Each gripper finger rides on a rail carriage and is pushed by a toothed rack. Design the piece that ties finger, carriage and rack together. With the gripper shut, x runs outward from the gripping plane, y across, z toward the fingertip.

- Carriage: top at z = 18, side at y = 10; M3 threads 3 deep at x 12 and 28, y ±7.5.
- Rack: a step with its wall at y = 15 and floor at z = 7.8, ending at y = 20.5; M2.5 threads 4.5 deep at x 6 and 18, y 17.8. The distance from carriage side to step sets the tooth mesh.
- Finger: flat base, x 0 to 23, y ±23, with M3 screws from above at x 7.5, y ±12.5. Nothing may stand up under it.
- A camera bracket begins at y = 21.5, below z = 13.

A cut pushes the finger outward with 30 N at z = 180. Damp air, fruit juice. 40 a year.

The mesh decides the form: one piece must touch both the carriage's side and the rack's step. I mill it from 6061, foot and outline in one set-up, then tumble and anodise it.

A plate 31 × 44 × 4 mm lies on the carriage. A shoulder reaches 2 mm down the carriage's side, and a foot 5.5 mm wide stands in the rack's step. The 5 mm between these two faces is then all that sets the mesh.

The plate starts at x = 1, so two carriers never meet before their fingers do, and runs to x = 32, past the outer carriage screws. The cut's moment is 30 N × 162 mm = 4.9 N m; over 16 mm and two screws that is about 150 N each.

Most heads lie under the finger, so all are sunk: 1.7 mm for M3 button heads and 2.6 mm for M2.5 cap heads. The finger's M3 threads go right through, 4 mm on the plain side and 6 mm at the shoulder.

The model, in build123d:

```python
"""Finger carrier. Its shoulder lies against the carriage's side and its foot in the rack's rebate, which sets the mesh."""

from types import SimpleNamespace
from build123d import *

HAND_PLATE = 9
RACK_BACK = 20.5
RACK_SCREWS = [(6, 17.8), (18, 17.8)]
RACK_BORED = 2.6
RACK_REBATE, RACK_SEAT = 15, 7.8  # the carrier's foot stands in this rebate
RAIL_LOW = HAND_PLATE - 1
CARRIAGE = (39.9, 20, 10)
CARRIAGE_X = 20
CARRIAGE_HOLES = (16, 15)
CARRIER_LOW = RAIL_LOW + CARRIAGE[2]
CARRIER, CARRIER_X, CARRIER_THICK, CARRIER_SUNK, CARRIER_SHOULDER = (31, 44), 16.5, 4, 1.7, 2
FINGER_LOW = CARRIER_LOW + CARRIER_THICK
FINGER_SCREWS = [(7.5, -12.5), (7.5, 12.5)]
PITCH = {2: 0.4, 2.5: 0.45, 3: 0.5, 4: 0.7, 5: 0.8, 6: 1, 8: 1.25}
TAP_DRILL = {2: 1.6, 2.5: 2.05, 3: 2.5, 4: 3.3, 5: 4.2, 6: 5, 8: 6.8}
CLEAR = {2: 2.4, 2.5: 2.9, 3: 3.4, 4: 4.5, 5: 5.5, 6: 6.6, 8: 9}
HEAD = {2: 3.8, 2.5: 4.5, 3: 5.5, 4: 7, 5: 8.5, 6: 10, 8: 13}
SINK, POINT = 2.24, 0.3  # a countersunk head across, a drill's point deep, in diameters
REAM_ROOM = 0.6  # a blind hole is drilled so much deeper than it is reamed


def half_section(*corners):
    """The half section of a turned piece from corners (r, z) or (r, z, chamfer)."""
    points = []
    for before, here, after in zip(corners[-1:] + corners[:-1], corners, corners[1:] + corners[:1]):
        at = Vector(*here[:2])
        points += [at + (Vector(*n[:2]) - at).normalized() * here[2] for n in (before, after)] if len(here) > 2 else [at]
    return Plane.XZ * Face(Wire.make_polygon(points))


def drill(part, places, d, depth, through=True, tap=0, thread=0, sink=0, bore=0, bore_depth=0, ream=False):
    """Cuts a hole at each place, along its -z, and enters it in the piece's hole table."""
    mouth = (tap or d) / 2
    if sink:
        side = [(sink / 2 + 0.5, 0.5), (mouth, mouth - sink / 2)]
    elif bore:
        side = [(bore / 2, 0.5), (bore / 2, -bore_depth), (mouth, -bore_depth)]
    else:
        side = [(mouth, 0.5)]
    if through:
        side += [(mouth, -depth - 0.5), (0, -depth - 0.5)]
    elif ream:
        side += [(mouth, -depth), (mouth - 0.1, -depth), (mouth - 0.1, -depth - REAM_ROOM), (0, -depth - REAM_ROOM - 0.18 * d)]
    else:
        side += [(mouth, -thread), (d / 2, -thread)] * bool(tap) + [(d / 2, -depth), (0, -depth - POINT * d)]
    cutter = Solid.revolve(half_section((0, 0.5), *side), 360, Axis.Z)
    if not hasattr(part, "holes"):
        part.holes, part.undrilled = [], part.part
    part.holes += [SimpleNamespace(place=p, d=d, depth=depth, through=through, tap=tap, thread=thread, sink=sink, bore=bore, bore_depth=bore_depth, ream=ream) for p in places]
    add([p * cutter for p in places], mode=Mode.SUBTRACT)


def tapped(part, places, m, depth, through=False):
    drill(part, places, TAP_DRILL[m], depth if through else depth + 2 * PITCH[m], through, tap=m, thread=depth)


def cleared(part, places, m, depth, sunk=False, bored=0):
    drill(part, places, CLEAR[m], depth, sink=SINK * m * sunk, bore=(HEAD[m] + 0.5) * bool(bored), bore_depth=bored)


def done(part):
    """The finished piece, with its hole table and its shape before drilling."""
    piece = part.part
    piece.holes, piece.undrilled = getattr(part, "holes", []), getattr(part, "undrilled", piece)
    return piece


def carriage_holes(z):
    return [Pos(CARRIAGE_X, 0, z) * p for p in GridLocations(*CARRIAGE_HOLES, 2, 2).local_locations]


side, shoulder = CARRIAGE[1] / 2, CARRIER_LOW - CARRIER_SHOULDER
with BuildPart() as part:
    with BuildSketch(Plane.XY.offset(CARRIER_LOW)), Locations((CARRIER_X, 0)):
        RectangleRounded(*CARRIER, 1.5)
    extrude(amount=CARRIER_THICK)
    with BuildSketch(Plane.YZ.offset(CARRIER_X)):
        Polygon((side, CARRIER_LOW), (side, shoulder), (RACK_REBATE, shoulder), (RACK_REBATE, RACK_SEAT), (RACK_BACK, RACK_SEAT), (RACK_BACK, CARRIER_LOW), align=None)
    extrude(amount=CARRIER[0] / 2, both=True)
    cleared(part, carriage_holes(FINGER_LOW), 3, CARRIER_THICK, bored=CARRIER_SUNK)
    cleared(part, [Pos(x, y, FINGER_LOW) for x, y in RACK_SCREWS], 2.5, FINGER_LOW - RACK_SEAT, bored=RACK_BORED)
    tapped(part, [Pos(x, y, FINGER_LOW) for x, y in FINGER_SCREWS], 3, FINGER_LOW - shoulder, through=True)

result = done(part)
```
